When a gantry robot is hoisted on to its press, a sling takes hold of the cabinet end of its steel beam, and we need the piece it holds. In the worst case the whole 415 kg hangs there, 4.1 kN straight up, on a strop 25 mm wide that is threaded through from the side. Measured along the beam from its end, a cabinet wall rises more than 500 mm at 0 and a guide rail begins at 100; the piece has to fit between them on the flat top, whose wall is 10 mm thick. The strop must rise clear of the cabinet. We build 120 robots a year, with one of these on each.

The strop has to stay away from the cabinet, so the hook stands near the wall and its lip points toward the rail. It is cut by laser from 12 mm S235, which welds straight to the beam and is coated with it. The foot is 40 mm long, from 12 to 52. Under the lip the throat is 31 mm long, from 52 to 83, and 28 high, enough for the 25 mm strop.

The throat is a closed eye. From a lip that is level and open at its tip, a sling that leans toward the middle of the beam could draw the strop off and drop the robot; the rail, 5 mm further on, is no sure stop for a soft strop. So the last 12 mm of the lip, from 83 to 95, run down to the beam as a leg and are welded there too.

The strop turns upward round the two long edges under the lip, and a sling that leans also draws it against the edges of the leg. The laser leaves these edges square, and square they could cut the strop under load. Before the hook is welded on, the whole inside of the eye is therefore ground to a half round of 6 mm radius, for a strop no thicker than that.

In mid-throat the lip is 19 mm high, and the half round leaves it a section modulus of about 560 mm³. Even if its two ends only rested, the moment there would be 4,070 × 31/4 = 31.5 N m, which gives 56 MPa. That is 4.2 times below yield with the whole robot on one hook. The inner corners have a 6 mm radius to ease the stress, and the outer corners are rounded.

CAD program (FreeCAD, mm):

```python
"""Lifting hook."""

import math

import FreeCAD as App
import Part
from FreeCAD import Vector

HOOK_T = 12
EYE_ROUND = HOOK_T / 2 - 0.05  # ground from both faces to a half round; the model keeps a flat of 0.1 between them


def outline(corners):
    """A polygon; a third number rounds that corner."""
    points = [Vector(corner[0], 0, corner[1]) for corner in corners]
    bends = []
    for i, corner in enumerate(corners):
        point = points[i]
        if len(corner) > 2 and corner[2]:
            radius = corner[2]
            back = (points[i - 1] - point).normalize()
            ahead = (points[(i + 1) % len(points)] - point).normalize()
            half = back.getAngle(ahead) / 2
            setback = radius / math.tan(half)
            middle = (back + ahead).normalize() * (radius / math.sin(half) - radius)
            bends.append([point + back * setback, point + middle, point + ahead * setback])
        else:
            bends.append([point])

    edges = []
    for bend, following in zip(bends, bends[1:] + bends[:1]):
        if len(bend) == 3:
            edges.append(Part.Arc(*bend).toShape())
        edges.append(Part.LineSegment(bend[-1], following[0]).toShape())
    return Part.Face(Part.Wire(edges))


part = outline([(12, 0), (52, 0), (52, 28, 6), (83, 28, 6), (83, 0), (95, 0), (95, 45, 6), (52, 48, 8), (12, 14, 4)]).extrude(Vector(0, -HOOK_T, 0))

# From the two long edges under the lip, the rounding runs on round the corners and down both sides of the eye
lip_edges = [
    e for e in part.Edges
    if all(abs(v.Z - 28) < 1e-4 for v in e.Vertexes) and e.BoundBox.XLength > 1
]
part = part.makeFillet(EYE_ROUND, lip_edges)

result = part
Part.show(result)
```
